Design the frame of a bench rack that holds sixteen 1.5 mL snap-cap tubes beside magnets, 200 a year with no money for tooling, wiped with ethanol and bleach at 4 to 40 °C, and pressed down with 50 N or sideways with 20 N. From the bench and the centre plane, tube axes stand 12.8 mm out, eight a side at 16 mm pitch, tips 1.8 mm up; barrels are 10.8 mm, the last 18 mm tapers to 3.5 mm, and 13 mm rims stand 39 to 40.6 mm above the tip. Each 13 x 5 x 3 mm magnet leans 11° inward along its cone, outer face's lower edge 10.3 mm out and 3.6 mm up, and each open lid, 13 mm across and 1 mm thick, its 9.2 mm plug reaching 3 mm toward the tube, must be held upright against a 0.3 N spring on its 4 mm strap, hinged 10 mm inboard of the tube's axis.

Everything is set out from two rows of tubes, so one constant section carries them all, printed in PLA with its base on the bed. That needs no tooling and keeps the holes round; the sloping deck wings need supports.

Holes of 11.2 mm guide the barrels. Sockets narrowing from 6.4 to 4.4 mm catch the tips, and their 1.8 mm floors pass a thumb's 50 N to the bench.

The wedge's faces lean 11° to match the magnets. Pockets are 0.3 mm oversize for glue, with two pads for depth and four crush ribs for grip.

Lids stand in 2 mm slots beside a 2 mm fin. Notches 7.4 mm wide pass the straps, and the 3.2 mm teeth between them overlap the lid's edge by 0.5 mm even on the longest tube.

The teeth are the weak point. They bend across the layers, and at 25 MPa and 1.6 mm thick an end tooth would bear about 7 N and an inner one about 15 N, short of the 20 N asked. So they are 3.2 mm thick, and the web is as wide as they need. An end tooth then bears nearly 30 N, and the teeth still clear the rims by 1 mm.

The model, in FreeCAD:

```python
"""Body."""

from math import radians, tan

import FreeCAD as App
import Part
from FreeCAD import Vector

LENGTH = 128
WIDTH = 43
HEIGHT = 52.4
BASE_T = 3.4
BED_CHAMFER = 0.4  # takes up the spread of the first layers
WEDGE_W = 20
WEDGE_H = 14
LEAN = 11  # of the wedge's faces and of the tube's cone, from upright
WEB_Z = 20
DECK_Z = 33.6
DECK_ROOT_T = 7.8
DECK_EDGE_T = 2.6
SLOT_Z = 39.4
WALL_Z = 47.6  # with NOTCH_W: under the open cap's plug, yet in the way of its lid, on tubes 39 to 40.6 long
WALL_T = 3.2  # an end tooth, bent across its layers, bears a finger's 20 N
FIN_T = 2
SLOT_W = 2  # an open cap stands in it on edge
WEB_W = FIN_T + 2 * (SLOT_W + WALL_T)
PER_ROW = 8
PITCH = 16
ROW_X = 12.8
HOLE_D = 11.2  # prints to 11.0 or 11.1, where 11.0 to 11.6 suits a 1.5 mL tube; the tube's cone leads it in
SOCKET_MOUTH_D = 6.4
SOCKET_LEAD = 0.6
SOCKET_D = 4.4  # upright at the bottom, so that a springy cap can't lever the tip out
SOCKET_DEPTH = 1.6
NOTCH_W = 7.4
MAGNET_L = 13
MAGNET_W = 5
MAGNET_T = 3
MAGNET_PROUD = 0.3  # leaves 0.4 between the pole and the tube's cone
GLUE_GAP = 0.15  # all round and behind, filled with epoxy
POCKET_L = MAGNET_L + 2 * GLUE_GAP
POCKET_W = MAGNET_W + 2 * GLUE_GAP
POCKET_DEPTH = MAGNET_T - MAGNET_PROUD  # to the pads
PAD_W = 1.2
PAD_PITCH = 8
CRUSH_R = 0.8
CRUSH_L = 2
CRUSH = 0.05  # a side
SLOPE = tan(radians(LEAN))
PLACES = [(i - (PER_ROW - 1) / 2) * PITCH for i in range(PER_ROW)]
POCKETS = [
    App.Placement(Vector(0, place, 0), App.Rotation(Vector(0, 0, 1), side))
    * App.Placement(Vector(0, -WEDGE_W / 2, BASE_T), App.Rotation(Vector(1, 0, 0), 90 - LEAN))
    * App.Placement(Vector(0, POCKET_L / 2, -POCKET_DEPTH), App.Rotation())
    for place in PLACES
    for side in (90, -90)
]

# Base, wedge, web, deck wings, cap walls and centre fin
half = [
    (WIDTH / 2, 0),
    (WIDTH / 2, BASE_T),
    (WEDGE_W / 2, BASE_T),
    (WEDGE_W / 2 - WEDGE_H * SLOPE, BASE_T + WEDGE_H),
    (WEB_W / 2, WEB_Z),
    (WEB_W / 2, DECK_Z - DECK_ROOT_T),
    (WIDTH / 2, DECK_Z - DECK_EDGE_T),
    (WIDTH / 2, DECK_Z),
    (WEB_W / 2, DECK_Z),
    (WEB_W / 2, WALL_Z),
    (WEB_W / 2 - WALL_T, WALL_Z),
    (WEB_W / 2 - WALL_T, SLOT_Z),
    (FIN_T / 2, SLOT_Z),
    (FIN_T / 2, HEIGHT),
]
outline = half + [(-x, z) for x, z in reversed(half)]
points = [Vector(x, -LENGTH / 2, z) for x, z in outline]
profile = Part.Face(Part.makePolygon(points + points[:1]))
body = profile.extrude(Vector(0, LENGTH, 0))
body = body.makeChamfer(BED_CHAMFER, [e for e in body.Edges if e.CenterOfMass.z < 1e-4])

# Holes that guide the barrels
tubes = [(x, y) for x in (-ROW_X, ROW_X) for y in PLACES]
body = body.cut([Part.makeCylinder(HOLE_D / 2, DECK_ROOT_T, Vector(x, y, DECK_Z - DECK_ROOT_T)) for x, y in tubes])

# Sockets that catch, centre and carry the tips
body = body.cut([
    Part.makeCone(SOCKET_D / 2, SOCKET_MOUTH_D / 2, SOCKET_LEAD, Vector(x, y, BASE_T - SOCKET_LEAD))
    for x, y in tubes
])
body = body.cut([Part.makeCylinder(SOCKET_D / 2, SOCKET_DEPTH, Vector(x, y, BASE_T - SOCKET_DEPTH)) for x, y in tubes])

# Notches for the caps' hinges
body = body.cut([
    Part.makeBox(WALL_T, NOTCH_W, WALL_Z - SLOT_Z, Vector(x, y - NOTCH_W / 2, SLOT_Z))
    for x in (-WEB_W / 2, WEB_W / 2 - WALL_T)
    for y in PLACES
]).removeSplitter()

# Magnet pockets
pocket = Part.makeBox(POCKET_W, POCKET_L, POCKET_DEPTH, Vector(-POCKET_W / 2, -POCKET_L / 2, 0))
body = body.cut([pocket.transformed(p.toMatrix()) for p in POCKETS]).removeSplitter()

# Crush ribs, which stop short of the pockets' mouths
rib_x = MAGNET_W / 2 + CRUSH_R - CRUSH
ribs = [
    Part.makeCylinder(CRUSH_R, CRUSH_L, Vector(x, y, 0))
    for x in (-rib_x, rib_x)
    for y in (-PAD_PITCH / 2, PAD_PITCH / 2)
]
body = body.fuse([rib.transformed(p.toMatrix()) for p in POCKETS for rib in ribs]).removeSplitter()

# Glue beds round the pads
bed = Part.makeBox(POCKET_W, POCKET_L, GLUE_GAP, Vector(-POCKET_W / 2, -POCKET_L / 2, -GLUE_GAP))
bed = bed.cut([
    Part.makeBox(POCKET_W, PAD_W, GLUE_GAP, Vector(-POCKET_W / 2, y - PAD_W / 2, -GLUE_GAP))
    for y in (-PAD_PITCH / 2, PAD_PITCH / 2)
])
body = body.cut([part.transformed(p.toMatrix()) for p in POCKETS for part in bed.Solids]).removeSplitter()

result = body
Part.show(result)
```
